A humanoid robot's head needs a cover over its camera and frame. Take the frame's flat top as zero height and the neck's axis as centre. The frame has two M4 threads, at x = -15 and +25 mm, both 5 mm behind the axis. It spans 41 mm to one side and 45 to the other, 70 mm forward and 30 back.

The camera is 90 mm wide and 26 high; its middle lies 17.8 mm below zero and its front 77 mm forward. It looks out through a window of 84 x 19 mm. A face mask, 138 mm wide, ends 38.3 mm below zero. An ear blade is glued flat to each side. The head pans and nods at 90°/s, indoors, and people see it close up. 60 a year.

People see this part close up, and 60 a year do not pay for a mould, so it is printed in resin and painted white.

It is a shell open at the bottom, 140 mm wide, 152 long and 119 high, with 2.5 mm walls. The width covers the 138 mm mask, and the lower edge stops 0.5 mm above it. The front wall's inner face lies 0.5 mm ahead of the camera, so the 84 x 19 mm slot frames the lenses closely.

The sides are flat, which gives the ear blades a broad glue face; 10 mm rounds lead over to the roof.

Two posts, 13 mm thick, reach from the roof down to the frame. Screws drop in through 8 mm holes from above and clamp only the last 4 mm of each post. The thin roof is therefore not squeezed, and the cover lifts off without touching the mask.

CAD program (build123d, mm):

```python
"""Helmet. Heights are from the floor: the frame's flat top, zero in the brief, is z = 1508.76 here. The neck's axis is x = y = 0, and the front is -y."""

import math
from functools import cache
from build123d import *

class Sizes:
    """A set of named sizes; `like` is another set that it starts from."""

    def __init__(self, like=None, **sizes):
        self.__dict__.update(vars(like) if like else {}, **sizes)


CLEAR = {3: 3.4, 4: 4.5, 5: 5.5, 6: 6.6, 8: 9, 10: 11, 12: 13.5, 16: 17.5, 20: 22}
SPOT = {3: 6.5, 4: 8, 5: 9.5, 6: 11, 8: 14.5, 10: 17.5, 12: 19.5, 16: 26, 20: 33}  # counterbores and spot faces
WINDOW = Sizes(width=84, height=19, ears=58)  # depth camera
CAP_SEAT = 4
NECK = Sizes(d=46, pan=56, tilt=78, output=5, hub_d=30, hub_circle=20, case_circle=36, tilt_z=1406, half=52, sheet=4.76, fork_r=18, pin=8, coil=38)
HELMET = Sizes(half=70, front=-80, back=72, brow=1471, top=1590, wall=2.5, eye=1491, shelf=1504, screws=((-15, 5), (25, 5)),
               chin=((1393, 24, -60), (1412, 42, -72), (1440, 57, -78), (1470.5, 69, -80)), jaw_back=-36, ear_top=1647, ear=7.94,
               lug=6, lug_screws=((-14, 1453), (4, 1453)))
DOWN = (Align.CENTER, Align.CENTER, Align.MAX)
CUT = Mode.SUBTRACT


def sin(degrees):
    return math.sin(math.radians(degrees))


def tan(degrees):
    return math.tan(math.radians(degrees))


def facing(origin, normal, across=None):
    """The plane through origin that looks along normal."""
    return Plane(origin, x_dir=across or ((0, 1, 0) if abs(normal[0]) > 0.9 else (1, 0, 0)), z_dir=normal)


def level(z):
    return Plane.XY.offset(z)


def outline(points):
    """A sketch through corners (x, y); a corner (x, y, radius) is rounded."""
    if sum(a[0] * b[1] - b[0] * a[1] for a, b in zip(points, [*points[1:], points[0]])) < 0:
        points = points[::-1]
    spans = []
    for before, point, after in zip([points[-1], *points], points, [*points[1:], points[0]]):
        corner, radius = Vector(*point[:2]), point[2] if len(point) > 2 else 0
        back, on = ((Vector(*p[:2]) - corner).normalized() for p in (before, after))
        half = back.get_angle(on) / 2
        middle = corner + (back + on).normalized() * radius * (1 / sin(half) - 1) if radius else corner
        spans.append((corner + back * radius / tan(half), middle, corner + on * radius / tan(half)))
    with BuildSketch(mode=Mode.PRIVATE) as sketch:
        with BuildLine():
            for (start, middle, end), (following, _, _) in zip(spans, [*spans[1:], spans[0]]):
                if start != end:
                    ThreePointArc(start, middle, end)
                if end != following:
                    Line(end, following)
        make_face()
    return sketch.sketch


def spin(points, plane=Plane.XY, mode=Mode.ADD):
    """Revolves a profile of (radius, height) about the plane's normal."""
    revolve(plane * (Plane.XZ * outline(points)), Axis(plane.origin, plane.z_dir), mode=mode)


def ring(d, bore, z0, z1, plane=Plane.XY, mode=Mode.ADD):
    spin([(bore / 2, z0), (d / 2, z0), (d / 2, z1), (bore / 2, z1)], plane, mode)


def prism(sketch, plane, z0, z1, mode=Mode.ADD):
    extrude(plane.offset(z0) * sketch, z1 - z0, dir=plane.z_dir, mode=mode)


def holes(plane, spots, d, depth, above=0):
    """Round holes that go `depth` into the plane, and clear `above` it."""
    with Locations(*[plane.location * Pos(x, y, above) for x, y in spots]):
        Cylinder(d / 2, depth + above, align=DOWN, mode=CUT)


def screw_holes(seat, spots, d, grip, above):
    """Clearance holes under counterbores; seat is the plane that the heads bear on."""
    holes(seat, spots, CLEAR[d], grip)
    holes(seat, spots, SPOT[d], 0, above)


def window_slot(grow=0.0):
    with BuildSketch(mode=Mode.PRIVATE) as sketch:
        SlotOverall(WINDOW.width + grow, WINDOW.height + grow)
    return sketch.sketch


def cut_out(plane, sketch):
    prism(sketch, plane, -10, 1, CUT)


@cache
def helmet_body(inside):
    k = HELMET
    with BuildPart() as body:
        prism(outline([(k.front + inside, k.brow - inside), (k.back - inside, k.brow - inside), (k.back - inside, k.top - inside, 45 - inside),
                       (k.front + 12 + inside, k.top - inside, 30 - inside), (k.front + inside, k.eye + 35, 60)]), Plane.YZ, inside - k.half, k.half - inside)
        fillet([e for e in body.edges() if abs(e.center().X) > k.half - inside - 1 and e.center().Z > k.brow + 1], 10 - inside)
    return body.part


@cache
def make_helmet():
    k, seat = HELMET, HELMET.shelf + NECK.sheet
    with BuildPart() as helmet:
        add(helmet_body(0))
        add(helmet_body(k.wall), mode=CUT)
        for at in k.screws:
            ring(13, 0, seat, k.top - 1, facing((*at, 0), (0, 0, 1)))
        screw_holes(level(seat + CAP_SEAT), k.screws, 4, CAP_SEAT, k.top - seat)
        cut_out(facing((0, k.front, k.eye), (0, -1, 0)), window_slot())
    return helmet.part


result = make_helmet()
```
